We need a clamp that joins a horizontal 25.4 mm boom to a vertical 19.05 mm tube on a robot gripper. A suction cup hangs from the tube. Taking the boom's axis as datum, the tube's axis crosses it at right angles, no more than 30 mm to the side.

The fitter must be able to slide and turn the clamp on the boom without losing the tube's height, and the other way round, with one hexagon key. Once set, it has to hold 30 N m about the boom and 380 N along the tube. Boom and tube are both bare aluminium and mustn't be dented. Eight per gripper, two of them for sensors, 320 a year.

Independent setting means two bores, each with its own slit and screw. Set screws would dent the bars, so each bore closes round its bar.

The block is milled from flat 6061 bar, 83.5 mm long. The bores are 0.1 mm over their bars, with axes 26 mm apart, which leaves 3.7 mm of solid metal between them. Each 1.5 mm slit runs outward from its bore, away from that web, so tightening one side hardly moves the other. The rings round the bores are 37 and 30 mm across, with walls of about 5.5 mm.

Both screws are M8 × 20 in sunk seats, so one key fits. At 15 N m each pulls 9.4 kN. With a friction of 0.15 the boom's bore holds 2 × 0.15 × 9.4 kN × 12.7 mm = 36 N m, and the tube's holds 2.8 kN lengthwise. The first figure is close to the need, so it wants a test.

The slits are cut last, so that the bores stay round.

The part in CadQuery (millimetres):

```python
"""Cross clamp."""

import cadquery as cq

LEAD = 0.5  # lead-in chamfer
PLAY = 0.1  # on the diameter of each bore
SLIT = 1.5
CLEAR = {4: 4.5, 5: 5.5, 6: 6.6, 8: 9.0, 10: 11.0, 12: 13.0}
SINK = {6: 11.0, 8: 14.0, 10: 19.0}
BOOM_D = 25.4
ROD_D = 19.05
bar, rod, offset = BOOM_D, ROD_D, 26
bar_ring, rod_ring = 37, 30
width, height = 24, 26
screw, bar_screw, rod_screw = 8, 20.5, 17
lug, seat = 10, 8
BLEND, CORNER = 7, 3

left, right = -bar_screw - lug, offset + rod_screw + lug


def inside_corners(body, direction, radius):
    """The edges along direction that lie on the circle of that radius about the origin."""
    return body.edges(direction).filter(lambda e: abs(e.Center().Length - radius) < 1e-3)


def clamp_face():
    """Seen along the bar."""
    plane = cq.Workplane("XZ", origin=(0, rod_ring, 0))
    ring = plane.circle(bar_ring / 2).extrude(2 * rod_ring)
    body = (
        plane.moveTo(left, -height / 2)
        .lineTo(right - height / 2, -height / 2)
        .threePointArc((right, 0), (right - height / 2, height / 2))
        .lineTo(left, height / 2)
        .close()
        .extrude(2 * rod_ring)
        .edges("|Y and <X")
        .fillet(CORNER)
        .union(ring)
    )
    return inside_corners(body, "|Y", bar_ring / 2).fillet(BLEND)


def clamp_plan():
    """Seen along the rod, about its axis."""
    plane = cq.Workplane("XY", origin=(0, 0, -bar_ring))
    ring = plane.circle(rod_ring / 2).extrude(2 * bar_ring)
    body = plane.rect(6 * offset, width).extrude(2 * bar_ring).union(ring)
    return inside_corners(body, "|Z", rod_ring / 2).fillet(BLEND)


clamp = clamp_face().intersect(clamp_plan().translate((offset, 0, 0)))

# bores for the bar and the rod, with their lead-ins
bar_r, rod_r = (bar + PLAY) / 2, (rod + PLAY) / 2
clamp = (
    clamp.cut(cq.Workplane("XZ", origin=(0, width, 0)).circle(bar_r).extrude(2 * width))
    .cut(cq.Workplane("XY", origin=(offset, 0, -height)).circle(rod_r).extrude(2 * height))
    .edges("%CIRCLE")
    .filter(lambda e: min(abs(e.radius() - bar_r), abs(e.radius() - rod_r)) < 1e-4)
    .chamfer(LEAD)
)

# screw holes: head, clearance, thread
for top in (
    cq.Workplane("XY", origin=(-bar_screw, 0, bar_ring / 2)),
    cq.Workplane("XZ", origin=(offset + rod_screw, -bar_ring / 2, 0)),
):
    for d, depth in (
        (SINK[screw], bar_ring / 2 - seat),
        (CLEAR[screw], bar_ring / 2),
        (screw, bar_ring),
    ):
        clamp = clamp.cut(top.circle(d / 2).extrude(-depth))

# slits
clamp = clamp.cut(cq.Workplane("XY").box(-left, rod_ring, SLIT).translate((left / 2, 0, 0)))
clamp = clamp.cut(
    cq.Workplane("XY").box(right - offset, SLIT, height).translate(((offset + right) / 2, 0, 0))
)

result = clamp
```
